On a floor-drying squeegee, a flexible lip must close the front of the suction chamber down to the floor, yet let about 290 mm² of air and water in, spread over its width. It lies against a curved metal seat, hollow toward the front with a radius of 1,228 mm and a chord of 684 mm, which runs from 28 to 66 mm above the floor and carries four M5 studs, 48 mm up and at 83 and 249 mm to either side of the middle along the curve; a 28 mm steel strap clamps it there. The lip drags over wet, gritty floors and bends back as the bar sinks by 3 mm, a worker changes it by hand, and first equipment alone takes 500 a year.

Since the seat curves in one direction only, the blade can be a flat strip that the strap bends into place. It is 3 mm natural rubber, which stands abrasion and springs back after bending. Laid flat it measures about 692 × 65 mm. That reaches from the floor to 1 mm below the top of the seat, so it can't jam there.

Air and water enter through six notches in the lower edge, each 6 mm wide and 8 mm high, or 288 mm² together. At a pitch of 100 mm they spread the suction over the width, and the rubber between them stays wide enough to stand up to the drag.

Four 6 mm holes slip over the M5 studs without force. A steel-rule die cuts outline, holes and notches in one stroke, which suits a wearing part that is also sold as a spare.

The part in build123d (millimetres):

```python
"""Front blade."""

import math
from build123d import *

FRONT = Rot(90, 0, 0)
REAR = Rot(-90, 0, 180)
BAR_HALF, BAR_FRONT, BAR_REAR = 342, (503, 1228), (547, 680)  # each blade seat: y in the middle, radius; the blades close on each other at their ends
SEAT_Z = 66
BLADE_T = 3
STRAP_Z = 48
STUD_PITCH = {-1: 166, 1: 184}
STUDS = 4
NOTCH_PITCH = 100


def between(x=(-1000, 1000), y=(-1000, 1000), z=(-100, 1400)):
    """A block by its limits."""
    return Solid.make_box(x[1] - x[0], y[1] - y[0], z[1] - z[0], Plane((x[0], y[0], z[0])))


def bores(places, d, depth, above=0):
    """What a drill takes out at each place, down from its face."""
    return [p * Solid.make_cylinder(d / 2, depth + above, Plane.XY.offset(-depth)) for p in places]


def on_seat(seat, side, out, along, z):
    """A place on a blade seat, so far along it from the middle; its z points out of the bar. side: 1 rear, -1 front."""
    y, r = seat
    return Pos(0, y - r, z) * Rot(0, 0, -math.degrees(along / r)) * Pos(0, r + side * out) * (REAR if side > 0 else FRONT)


STRAP_HOLES = {side: [on_seat(seat, side, 0, (k - (STUDS - 1) / 2) * STUD_PITCH[side], STRAP_Z) for k in range(STUDS)] for seat, side in ((BAR_FRONT, -1), (BAR_REAR, 1))}
seat = BAR_FRONT
side = -1
out = 0
t = BLADE_T
z0 = 0
z1 = SEAT_Z - 1
notches = 6

y, r = seat
half = math.degrees(math.asin(BAR_HALF / r))
with BuildPart() as strip:
    with BuildSketch(Plane(Pos(0, y - r) * Rot(0, 0, -half) * Plane.YZ.location)):
        with Locations((r + side * (out + t / 2), (z0 + z1) / 2)):
            Rectangle(t, z1 - z0)
    revolve(axis=Axis((0, y - r, 0), (0, 0, 1)), revolution_arc=2 * half)
    add(bores(STRAP_HOLES[side], 6, 1, 10), mode=Mode.SUBTRACT)
    if notches:
        add([on_seat(seat, side, 0, (k - (notches - 1) / 2) * NOTCH_PITCH, 0) * between((-3, 3), (-1, 8), (-1, 10)) for k in range(notches)], mode=Mode.SUBTRACT)

result = strip.part
```
